Between shoulder and elbow of a small humanoid robot, one part links a servo case to the elbow's bracket. Distances run down the arm from the shoulder's roll axis.

Requirements:
- Servo case: 19.6 wide, its two flat faces 22 apart along the axis, its end at 26. M1.6 threads in both faces at 23.9, 7.7 each side of the centre line. Raised panels end at 21.5.
- Elbow bracket: a flat web, seated at 50, with four M2 holes on a 9 mm square. It is turned 45 degrees about the arm, so that the hand swings forward and inward. Its nuts, 1.6 high, lie on this part's side.
- Loads: the servo stalls at 0.70 N m; a knock of 30 N can strike the fingertip, at 130, along the roll axis.
- 200 a year, and no money for dedicated tooling.

The knock is the larger load. At the case screws it makes 30 N x 106 mm = 3.2 N m. A U over the case takes that as push and pull in its two legs, whose middles are 23.7 mm apart: about 135 N each. A single flat bar would have to take it in bending.

The U is 1.5 mm 5052, laser-cut with two bends. Its legs start at 21.8 mm, clear of the raised panels, with 0.1 mm of play a side on the case. The web's outside lies at 50 mm, and 22.5 mm stay open between it and the servo for nuts and a spanner.

The square of bolt holes is turned by 45 degrees in the web itself, so the elbow bracket needs no twist. Two holes then come close to the bends and are drilled after bending. The web between those bolts and the legs is the part to test first.

CAD program (CadQuery, mm):

```python
"""Upper arm. z is the shoulder's roll axis, and y runs down the arm from it."""

import cadquery as cq

YOKE_T = 1.5  # the sheet's thickness
CLEAR_M16 = 1.8
CLEAR_M2 = 2.2
SERVO_L = 35.8
SERVO_W = 19.6
HALF = SERVO_W / 2
TAIL = SERVO_L - HALF
CASE = 11  # the faces that brackets seat on
FIT = 0.1  # a side, in every U that goes over a case; each U is bent to a gauge block within 0.1, and its screws draw it shut
SEAT = CASE + FIT
CORNER_INSET = 2.1
SIDE_HOLE, TAIL_HOLE = HALF - CORNER_INSET, TAIL - CORNER_INSET
TAIL_HOLES = [(-SIDE_HOLE, TAIL_HOLE), (SIDE_HOLE, TAIL_HOLE)]
SEAT_EDGE = TAIL_HOLE - CORNER_INSET  # where a bracket ends on the case
HORN_SQUARE = 9
UPPER_ARM_REACH = 50
ELBOW_TWIST = 45


def block(reach, tip, half_height, radius):
    """A block across the arm from y = tip to y = reach, with its two far edges rounded."""
    return (
        cq.Workplane("XY", origin=(0, tip, 0))
        .box(SERVO_W, reach - tip, 2 * half_height, centered=(True, False, True))
        .edges("|X and >Y")
        .fillet(radius)
    )


reach = UPPER_ARM_REACH
t = YOKE_T

piece = block(reach, SEAT_EDGE, SEAT + t, 2 * t).cut(block(reach - t, SEAT_EDGE, SEAT, t))
piece = piece.faces(">Z").workplane(origin=(0, 0, 0)).pushPoints(TAIL_HOLES).hole(CLEAR_M16)
piece = (
    piece.faces(">Y")
    .workplane(origin=(0, 0, 0))
    .transformed(rotate=(0, 0, ELBOW_TWIST))
    .rect(HORN_SQUARE, HORN_SQUARE, forConstruction=True)
    .vertices()
    .hole(CLEAR_M2, 2 * t)
)

result = piece
```
